Every rod end of our picking robot turns on one of these, so we need 2,400 a year.

The ball's centre is the datum. A plastic-lined half socket, for a 16 mm ball, closes over it from the outer side. The socket's rim is 24 mm across and reaches 2.2 mm past the centre toward the mount. It must swing 43° to every side without touching anything but the ball. The mount's face lies 16 mm from the centre and has an M8 thread 16 mm deep.

A rod pulls or pushes with up to 700 N, square to the stud's axis, reversing several times a second. The joint runs without grease in a dusty hall that is wiped down. A fitter tightens the part with a spanner to 20 N m.

A dry plastic liner needs a hard, smooth ball that doesn't rust. That points to 420 stainless: turned from bar tempered to 800 MPa, induction hardened on ball and neck, with the ball ground.

The neck is 8 mm. At its thinnest place, 8 mm from the centre, 700 N bends it with 5.6 N m: 5,600 / 50.3 = 111 MPa. It is rounded throughout, since the load reverses.

At 43° the socket's rim comes 9.8 mm toward the mount at a radius of 7.3 mm. The collar reaches its full 14 mm diameter only at 11 mm, so the rim passes. The collar is milled to a 12 mm hexagon for the spanner.

Behind it, the thread relief is 6.4 mm across. It would be the weak place if the joint opened. At 20 N m the screw pulls about 12.5 kN, or 390 MPa there, which keeps the collar seated against the 11 N m from the rod. The thread ends 14 mm past the face, inside its hole.

CAD program (FreeCAD, mm):

```python
"""Ball stud."""

import math
import FreeCAD as App
import Part
from FreeCAD import Vector

BALL_D, STUD_NECK_D, STUD_COLLAR_D, STUD_FLATS = 16, 8, 14, 12
STUD_NECK_R, STUD_COLLAR, STUD_THREAD_L, STUD_RELIEF, STUD_RELIEF_R = 2, (11, 16), 14, (6.4, 2.5), 1  # M8


def radius_arc(a, b, radius):
    """The short arc from a to b in the XZ plane; it bulges to the left of its chord, or to the right if the radius is negative."""
    chord = b - a
    sagitta = abs(radius) - math.sqrt(radius ** 2 - chord.Length ** 2 / 4)
    left = Vector(-chord.z, 0, chord.x) / chord.Length
    return Part.Arc(a, (a + b) * 0.5 + left * math.copysign(sagitta, radius), b)


def half_section(*points):
    """A closed outline of (radius, z) points for a revolve; a third number is the radius of an arc that ends there."""
    edges = []
    for a, b in zip(points, (*points[1:], points[0])):
        start, end = Vector(a[0], 0, a[1]), Vector(b[0], 0, b[1])
        curve = radius_arc(start, end, b[2]) if len(b) > 2 else Part.LineSegment(start, end)
        edges.append(curve.toShape())
    return Part.Face(Part.Wire(edges))


STUD_WAIST = math.sqrt((BALL_D / 2 + STUD_NECK_R) ** 2 - (STUD_NECK_D / 2 + STUD_NECK_R) ** 2)  # where the neck is thinnest


def stud_outside():
    """From the ball's pole to the thread's end; the ball's centre is the origin. Neck and thread relief are rounded throughout."""
    r, neck, collar, (start, seat), (relief, width), round_ = BALL_D / 2, STUD_NECK_D / 2, STUD_COLLAR_D / 2, STUD_COLLAR, STUD_RELIEF, STUD_RELIEF_R
    end, share = seat + STUD_THREAD_L, r / (r + STUD_NECK_R)
    return [(0, -r), (share * (neck + STUD_NECK_R), share * STUD_WAIST, -r), (neck, STUD_WAIST, STUD_NECK_R), (collar, start, collar - neck), (collar, seat),
            (relief / 2 + round_, seat), (relief / 2, seat + round_, round_), (relief / 2, seat + width - round_), (4, seat + width, round_), (4, end - 0.8), (3.2, end)]


def stud_hexagon():
    radius = STUD_FLATS / 2 / math.cos(math.radians(30))
    corners = [Vector(radius * math.cos(math.radians(60 * i)), radius * math.sin(math.radians(60 * i)), 0) for i in range(6)]
    return Part.Face(Part.makePolygon(corners + corners[:1]))


stud = half_section(*stud_outside(), (0, STUD_COLLAR[1] + STUD_THREAD_L)).revolve(Vector(0, 0, 0), Vector(0, 0, 1), 360)
base, height = Vector(0, 0, STUD_WAIST), STUD_COLLAR[1] - STUD_WAIST
hexagon = stud_hexagon().translated(base).extrude(Vector(0, 0, height))
stud = stud.cut(Part.makeCylinder(BALL_D, height, base).cut(hexagon))

result = stud
Part.show(result)
```
